Grit gets caught where a swinging arm link passes the anodised side of a sewer crawler's elevator base, and a replaceable shield has to take the scratching there. With the link's pivot as datum, the link swings from 10° above level, pointing forward, to upright; its inner face runs 3 mm off the base's side and can drift 0.5 mm closer, a 15 mm washer surrounds the pivot, and two M3 threads open in the side, one 15.5 mm forward and 3 mm up, the other 13.5 mm forward and 10 mm down. There is one on each side of the crawler, 240 a year, in wet and dirty service.

The gap decides the thickness. Of 3 mm, side play takes 0.5 and an M3 button head 1.65, so 0.85 mm is left for plate and clearance. At 0.5 mm thick the link still passes 0.35 mm above the two M3 heads in its way. A 1 mm plate would make them collide.

Stainless 316 stays hard and clean at that thickness in sewage, where thin aluminium would soon be scratched through.

The outline is a 116 × 26 mm rectangle with 2 mm corners. It runs from 14 mm behind the pivot to 102 mm ahead, and from 15 mm below it to 11 mm above, where the side ends. A small plate ahead of the washer, reaching 21 mm forward, would leave most of the swept side bare: the folded link lies over the side to 90 mm ahead of the pivot, 69 mm beyond such a plate, and the upright link reaches 13 mm behind the pivot. A 16 mm hole clears the washer. It closes round the pivot, so the pivot's screw and washer come out before the sheet can be changed.

Two 3.4 mm holes match the threads. Two more take the side's own screws, which hold the long front end down: 3.4 mm for an M3 at 25.5 mm forward and 1 mm down, and 4.5 mm for an M4 at 96.5 mm forward and 0.5 mm up. The base's designer is asked to have these two fitted after the sheet, with their heads on it; they sit 0.5 mm further out and lose as much thread. The M4's head, 2.2 mm high, could touch the link, but it begins 92.7 mm ahead of the pivot, where the link no longer lies over the side.

The lower edge has a notch of 3.5 mm radius about a third screw, an M3 at 56.5 mm forward and 16 mm down: the 5.7 mm head reaches up to 13.15 mm below the pivot and would keep the sheet off the side. The link does not pass there.

It is laser-cut flat and needs no tool. Tumbling takes off the burr, which would otherwise hold the thin sheet off its seat.

The model, in CadQuery:

```python
"""Wear plate. x runs to the crawler's rear and y up; the link's pivot is at (56.5, 191)."""

import cadquery as cq

FRONT_PIVOT, WASHER_HOLE = (56.5, 191), 16
WEAR_PLATE_SCREWS = [(41, 194), (43, 181)]
SIDE_SMALL_SCREW, SIDE_SCREW = (31, 190), (-40, 191.5)  # the side's own, which hold the plate too
NOTCH_SCREW, NOTCH_D = (0, 175), 7  # the lower edge clears this one's head
WEAR_PLATE_T = 0.5  # the link sweeps over two of the M3 screws
CLEARANCE = {1.6: 1.8, 2: 2.4, 2.5: 2.9, 3: 3.4, 4: 4.5, 5: 5.5, 6: 6.6}

x0, x1, y0, y1 = -45.5, 70.5, 176, 202

result = (
    cq.Workplane("XY")
    .moveTo((x0 + x1) / 2, (y0 + y1) / 2)
    .rect(x1 - x0, y1 - y0)
    .extrude(WEAR_PLATE_T)
    .edges("|Z")
    .fillet(2)
    .pushPoints([*WEAR_PLATE_SCREWS, SIDE_SMALL_SCREW])
    .circle(CLEARANCE[3] / 2)
    .cutBlind(WEAR_PLATE_T)
    .pushPoints([SIDE_SCREW])
    .circle(CLEARANCE[4] / 2)
    .cutBlind(WEAR_PLATE_T)
    .pushPoints([FRONT_PIVOT])
    .circle(WASHER_HOLE / 2)
    .cutBlind(WEAR_PLATE_T)
    .pushPoints([NOTCH_SCREW])
    .circle(NOTCH_D / 2)
    .cutBlind(WEAR_PLATE_T)
)
```
